This part sits on a gear motor's shaft and turns a bronze wheel that swings a prosthetic thumb. It is also the brake: with the motor off, load on the thumb must not turn it.

Wheel: 20 teeth, module 0.7, 20 degrees pressure angle, right-hand helix of 4.76 degrees, axis 11.22 mm from yours and square to it. Along your axis, with z 0 level with the wheel's axis:

- The motor's shaft comes from the negative side and ends at z 2.5. It is 3 mm across, with a flat 1.0 mm from its centre.
- A fixed 3 mm journal pin comes from the other side and ends at z 3.
- Hardened shims, 3.03 mm bore and 6 mm outside, face you at z −5.4 and 5.02.
- The housing's bore is 12.4 mm.

The motor gives up to 0.05 N m. A knocked thumb pushes along your axis with 121 N. Greased, 150 a year.

The centre distance leaves a pitch diameter of 8.4 mm for a single-start thread. Its lead angle is then atan(0.7/8.4) = 4.8 degrees, under the friction angle of greased steel on bronze, so the wheel cannot drive it.

I cut it from tempered 42CrMo4, so nothing distorts after machining. The thread is 9.8 mm outside and 7.6 mm long, about three and a half pitches, which covers the mesh. Under its root 1.8 mm of wall remain over the bore.

Hubs of 5.4 mm at both ends meet the shims and pass on the 121 N. The length is 10.4 mm, which leaves 0.02 mm of end play.

The bore is 3.03 mm. It is D-shaped up to z 2.5, where the flat takes the motor's torque, and round from there to run on the journal pin for 2 mm. Thread and journal bore are cut in one chucking, so the worm doesn't wobble in the mesh.

The part in CadQuery (millimetres):

```python
"""Worm."""

import math
import cadquery as cq

MOTOR_SEAT = 1.6
D_BORE, D_FLAT = 3.03, 1.02  # takes the D shaft of an N20 gear motor
GEAR_MOTOR_MICRO_SHAFT_L = 10  # shaft length from the front
MODULE = 0.7
WORM_PITCH_D, WORM_THREAD, WORM_HUB_D, WORM_TIP, WORM_ENDS = 8.4, 7.6, 5.4, 0.47, (-5.4, 5)
WORM_LEAD = math.pi * MODULE
SHIM_T = 0.5
END_PLAY = 0.02
WORM_BAY = (WORM_ENDS[0] - SHIM_T, WORM_ENDS[1] + SHIM_T + END_PLAY)
MOTOR_X = WORM_BAY[0] - MOTOR_SEAT


def peg(d, start, length):
    return cq.Workplane("XY", origin=(0, 0, start)).circle(d / 2).extrude(length)


def flatted(d, flat, start, length):
    """A D section along z, with its flat toward +y."""
    beyond = cq.Workplane("XY", origin=(0, flat, start - 1)).box(2 * d, d - flat, length + 2, centered=(True, False, False))
    return peg(d, start, length).cut(beyond)


tip, root = WORM_PITCH_D / 2 + MODULE, WORM_PITCH_D / 2 - 1.25 * MODULE
half = lambda r: WORM_TIP / 2 + (r - root) * math.tan(math.radians(20))
groove = (
    cq.Workplane("XZ")
    .polyline([(root, -half(root)), (tip + 0.2, -half(tip + 0.2)), (tip + 0.2, half(tip + 0.2)), (root, half(root))])
    .close()
    .sweep(cq.Wire.makeHelix(WORM_LEAD, WORM_LEAD, tip), isFrenet=True)
)

worm = peg(2 * tip, -WORM_THREAD / 2, WORM_THREAD).rotate((0, 0, 0), (0, 0, 1), 90)
for k in range(-3, 3):
    worm = worm.cut(groove.translate((0, 0, k * WORM_LEAD)))
worm = (
    worm.union(peg(WORM_HUB_D, WORM_ENDS[0], WORM_ENDS[1] - WORM_ENDS[0]))
    .cut(flatted(D_BORE, D_FLAT, -10, 20))
    .cut(peg(D_BORE, MOTOR_X + GEAR_MOTOR_MICRO_SHAFT_L, 10))
)

result = worm
```
